We need 2,000 forks a year for a driverless pallet stacker, two to a truck.

Measure from the carriage's rear face, where the fork is welded on. The pallet stops at a heel plate, 45 mm out, which is welded round the fork and braced to the carriage. The fork carries 4.9 kN, centred 545 mm out, and must support a pallet 1,000 mm deep. Under the pallet there are 100 mm of clear height, and the fork's top is at 85 mm when lowered. To the sides, a pallet runner stands 75 mm from the fork's centre line and the truck's leg 95 mm. Small steps in the floor and a sagging pallet board must not catch the tip.

A flat sensor, 44 x 16 x 8 mm, looks out ahead at the tip. It hangs from two M3 screws 12 mm apart, and its lead runs back inside the fork. A separate 6 mm closing plate will be welded in flush with the underside.

A hollow section leaves room for sensor and lead, so the fork is an inverted channel of 6 mm S355, 120 mm wide and 45 mm deep. That leaves 15 mm to the runner and 40 mm below the lowered fork. At 1,120 mm long it ends 75 mm past the pallet.

At the heel the load makes 4.9 kN x 0.5 m = 2.45 kN m. Closed by its plate, the section sees about 106 MPa. The weld there sees more and needs a fatigue test.

The underside rises over the last 160 mm, so the tip is only 18 mm deep and passes 67 mm above the floor, clear of small steps. The top stays level, so the taper does nothing for a sagging board: it may sag by just under 15 mm, the gap between lowered fork and pallet, before the tip catches it.

This taper decides the process. At the tip the flange lies wholly within the bend and would slip off a V die. The laser-cut blank is therefore pressed in a channel die, which 2,000 a year can carry. The inside radius of 14 mm, over twice the thickness, keeps the steel from cracking. Two M3 threads near the tip hold the sensor.

The part in CadQuery (millimetres):

```python
"""Fork."""

import cadquery as cq

FORK_W = 120
FORK_H = 45
FORK_TIP = 1110
FORK_TAPER, FORK_NOSE, FORK_WALL, FORK_BEND = 160, 18, 6, 14  # FORK_BEND: inside radius of the cold bends
TIP_SENSOR_Y = FORK_TIP - 55
BACK_Y = -10
FORK_L = FORK_TIP - BACK_Y
SENSOR_HOLES = (-12, 0)


def make_fork():
    """An inverted channel from the carriage plate at y = 0, its top on z = 0."""
    channel = (
        cq.Workplane("XY", origin=(0, 0, -FORK_H))
        .box(FORK_W, FORK_L, FORK_H, centered=(True, False, False))
        .edges("|Y and >Z")
        .fillet(FORK_BEND + FORK_WALL)
    )
    inside = (
        cq.Workplane("XY", origin=(0, 0, -FORK_H))
        .box(FORK_W - 2 * FORK_WALL, FORK_L, FORK_H - FORK_WALL, centered=(True, False, False))
        .edges("|Y and >Z")
        .fillet(FORK_BEND)
    )
    taper = (
        cq.Workplane("YZ")
        .polyline([(FORK_L - FORK_TAPER, -FORK_H), (FORK_L, -FORK_H), (FORK_L, -FORK_NOSE)])
        .close()
        .extrude(FORK_W / 2, both=True)
    )
    holes = (
        cq.Workplane("XY")
        .pushPoints([(0, TIP_SENSOR_Y - BACK_Y + y) for y in SENSOR_HOLES])
        .circle(3 / 2)
        .extrude(-FORK_WALL)
    )
    return channel.cut(inside).cut(taper).cut(holes)


result = make_fork()
```
